Two main springs snap a circuit breaker's toggle over centre by pulling on this pin, which is also the toggle's knee joint. Four links, each 1.2 mm thick with a 4.1 mm hole, turn on it at 1.75 and 3.1 mm either side of the centre plane, and a spring hook of 1.9 mm wire must stay centred 9.1 mm out on each side, pulling 115 N when ON and an estimated 177 N at most in switching. The pin travels between the legs of the handle yoke, 29 mm apart, in greased service indoors from −5 °C, at 100,000 a year.

The springs pull well outside the links, so the pin is a small beam. At the inner links the springs' bending is 177 x (9.1 − 1.75) = 1,300 N mm. A 4 mm pin has a section modulus of 6.3 mm³, so that is about 207 MPa.

The links rock on it and the hooks rub, so I use 16MnCr5, case hardened and blackened. At this volume the pin is cold headed and its grooves are rolled, with no turning.

The two grooves are 1.6 mm wide and 3.4 mm across at the bottom. They hold the hooks at 9.1 mm, and the hooks in turn keep the pin central, so it needs no heads or clips and stays free in all four links. They lie outside the links, where bending is low.

At 27 mm long the pin clears each yoke leg by 1 mm. Its ends taper to 3.2 mm to find their way through the four holes.

The part in build123d (millimetres):

```python
"""Knee pin."""

from build123d import *

PIN_D = 4
SPRING_X = 9.1
YOKE_X = 14.5
HOOK_D = 3.4


def outline(corners, radius=0):
    """A polygon; a corner's third number is its own radius."""
    with BuildSketch(mode=Mode.PRIVATE) as sketch:
        points = [c[:2] for c in corners]
        area = sum(a[0] * b[1] - a[1] * b[0] for a, b in zip(points, points[1:] + points[:1]))
        Polygon(*(points if area > 0 else points[::-1]), align=None)
        for x, y, r, *_ in [(*c, radius) for c in corners]:
            if r:
                fillet(sketch.vertices().sort_by_distance((x, y, 0))[0], r)
    return sketch.sketch


def round_piece(profile):
    """A piece about z, from (diameter, z) points."""
    with BuildPart() as piece:
        with BuildSketch(Plane.XZ):
            add(outline([(0, profile[0][1]), *[(d / 2, z) for d, z in profile], (0, profile[-1][1])]))
        revolve(axis=Axis.Z)
    return piece.part


HOOK_GROOVE = [(d, SPRING_X + s * 0.8) for d, s in ((PIN_D, -1), (HOOK_D, -1), (HOOK_D, 1), (PIN_D, 1))]
half = [*HOOK_GROOVE, (PIN_D, YOKE_X - 1.8), (PIN_D - 0.8, YOKE_X - 1)]

result = round_piece([(d, -z) for d, z in reversed(half)] + half)
```
